Two sealed batteries, together 181 long, 154 wide, 167 high and 12.4 kg, must leave a service robot from behind as one pack. Design the part that carries them. Datum: the deck under their middle; x backward, z up, mm.

Keep 3 free round them for foam and 5 beneath for a mat. Guides stand at y = ±83. A deck tab at x = −112 has 7 mm holes at y ±20, z 18 for the pack's 6 mm pins; M5 deck nuts lie at (260, ±38). A hoop, 100 wide, holds the batteries down and closes the rear: M5 studs at (111.5, ±38), and in front at y ±15, z 38. The connector's M4 studs stand at (172, ±10). The rear cover's M4 screws arrive from behind at x = 291, y ±35, z 30.

Hard stops reach 2 m/s², and fitters will haul the pack out by this part. 150 a year.

A hard stop loads the pack with only 12.4 × 2 = 25 N; hauling loads the bay more. A pull as great as the pack's weight, 12.4 × 9.81 = 122 N, at the tab's upper edge, 50 mm up, bends the 100 × 2 mm sheet with 6.1 N·m. That is 91 MPa against a yield of 235 MPa, so 2 mm mild steel is enough. Held level by the tab alone, the pack would fold its tail, so a second hand goes under the batteries before they leave the deck. One laser-cut blank folds into a drawer, with no welding.

Front and side walls stand 50 mm high and leave the 3 mm for foam. Outside, the bay is 164 mm wide, 1 mm clear of each guide. The rear stays open, since the hoop closes it.

A tail 100 mm wide runs back past the connector and turns up into a tab at x = 291. The tab does two jobs: it is the handle for pulling the pack, and it takes the rear cover's screws. At 2 mm the sheet would hold fewer than three M4 threads, so the tab has 5.4 mm holes for press-in nuts. Square upper corners could cut the hand that hauls on them, so the tab's are rounded to 10 mm. The second hand meets the floor's edges too, so the whole blank is deburred on both sides before it is folded and coated.

The pins in front place the pack's nose sideways, within 0.5 mm each way. They slide freely along x, so the deck's M5 screws, in 6.6 mm holes, set how far in the pack sits, within 0.8 mm each way, and clamp it there. The bay is powder-coated.

CAD program (FreeCAD, mm):

```python
"""Battery bay. The pack's drawer, in its place in the robot: the origin lies on the floor between the drive wheels, and the brief's datum at (-65, 0, 265).
Its tail carries the socket, and ends in a tab that serves as a pull and takes the rear cover's lowest screws."""

import FreeCAD as App
import Part
from FreeCAD import Vector

CLEAR, CLINCH = {3: 3.4, 4: 4.5, 5: 5.5, 6: 6.6, 8: 9}, {4: 5.4, 5: 6.4}  # holes for screws and for self-clinching nuts
TOP_Z = 261
TOP_T = 4
DECK_TOP = TOP_Z + TOP_T
BATTERY = (77, 181, 167)
BATTERY_X = -65
BAY_T = 2
BAY_H = 50
BAY_PLAY = 3
BAY_FRONT = BATTERY_X - BATTERY[1] / 2 - BAY_PLAY - BAY_T
PILOT = (6, 25)
PILOT_Y = 20
PILOT_Z = 283
PACK_SCREWS = [(195, -38), (195, 38)]
LID_FOOT = 18
LID_FOOT_Y = 38
LID_NOSE_Y = 15
LID_NOSE_Z = 303
CONNECTOR_X = 92
CONNECTOR_STUDS = [(15, -10), (15, 10)]
LID_X = BATTERY_X + BATTERY[1] / 2 + BAY_PLAY
TAB_HALF = 50
BLOCK_Y = 35  # bonded blocks: shell, side, z, x of the frame's face
BLOCKS = {"Front hem block": ("skirt", -1, 303, -181), "Front waist block": ("skirt", -1, 560, -112), "Front hip block": ("torso", -1, 815, 5),
          "Chest block": ("torso", -1, 905, 5), "Rear hem block": ("skirt", 1, 295, 226), "Rear waist block": ("skirt", 1, 620, 222), "Rear hip block": ("torso", 1, 815, 190)}
UP = Vector(0, 0, 1)
BOTH = (-1, 1)


def holes(d, points, way, depth):
    return [Part.makeCylinder(d / 2, depth, Vector(*p), way) for p in points]


def mirrored(points):
    """An outline from its half at +y."""
    return points + [(x, -y) for x, y in points[::-1]]


def flange(a, b, t, leg):
    """A flange bent square upward from the edge a-b of a sheet's underside; it leaves to the right of a-b. leg is its straight length."""
    a, b = Vector(*a), Vector(*b)
    edge = Part.Face(Part.makePolygon([a, b, b + UP * t, a + UP * t, a]))
    hinge, axis = a + UP * (2 * t), (a - b).normalize()
    out = axis.cross(UP) * -1
    axis = out.cross(UP)
    bend = edge.revolve(hinge, axis, 90)
    return [bend, edge.rotated(hinge, axis, 90).extrude(UP * leg)]


def level(points, z):
    return [(x, y, z) for x, y in points]


BAY_HALF = (BATTERY[1] / 2 + BAY_PLAY - BAY_T, BATTERY[0] + BAY_PLAY - BAY_T)  # of its flat floor
LID_FEET = [(LID_X + LID_FOOT, s * LID_FOOT_Y) for s in BOTH]
LID_NOSE = [(BAY_FRONT, s * LID_NOSE_Y, LID_NOSE_Z) for s in BOTH]
PILOTS = [(BAY_FRONT, s * PILOT_Y, PILOT_Z) for s in BOTH]

(a, b), leg, (_, _, hem_z, hem_x) = BAY_HALF, BAY_H - 2 * BAY_T, BLOCKS["Rear hem block"]
front, rear, tail = BATTERY_X - a, BATTERY_X + a - 3, hem_x - 2 * BAY_T

corners = [Vector(*p) for p in level(mirrored([(front, b), (rear, b), (rear, TAB_HALF), (tail, TAB_HALF)]), DECK_TOP)]
floor = Part.Face(Part.makePolygon(corners + corners[:1])).extrude(UP * BAY_T)
floor = floor.makeFillet(10, [e for e in floor.Edges
                              if abs(e.CenterOfMass.x - rear) < 0.01 and abs(abs(e.CenterOfMass.y) - TAB_HALF) < 0.01])

walls = flange((front, b - 3, DECK_TOP), (front, 3 - b, DECK_TOP), BAY_T, leg)
for s in BOTH:
    walls += flange((BATTERY_X + s * (a - 3), s * b, DECK_TOP), (BATTERY_X - s * (a - 3), s * b, DECK_TOP), BAY_T, leg)
walls += flange((tail, -TAB_HALF, DECK_TOP), (tail, TAB_HALF, DECK_TOP), BAY_T, leg)
bay = floor.multiFuse(walls).removeSplitter()

# the tab's upper corners, for the hand that pulls on them
bay = bay.makeFillet(10, [e for e in bay.Edges
                          if e.CenterOfMass.x > tail and abs(e.CenterOfMass.y) > TAB_HALF - 0.01
                          and e.CenterOfMass.z > DECK_TOP + BAY_H - 0.01])

cuts = holes(CLINCH[4], [(hem_x, s * BLOCK_Y, hem_z) for s in BOTH], Vector(-1, 0, 0), BAY_T)
cuts += holes(CLEAR[6], level(PACK_SCREWS, DECK_TOP), UP, BAY_T)
cuts += holes(5, level(LID_FEET, DECK_TOP), UP, BAY_T)
cuts += holes(5, LID_NOSE, Vector(1, 0, 0), BAY_T)
cuts += holes(PILOT[0], PILOTS, Vector(1, 0, 0), BAY_T)
cuts += holes(4, [(CONNECTOR_X + x, y, DECK_TOP) for x, y in CONNECTOR_STUDS], UP, BAY_T)

result = bay.cut(cuts)
Part.show(result)
```
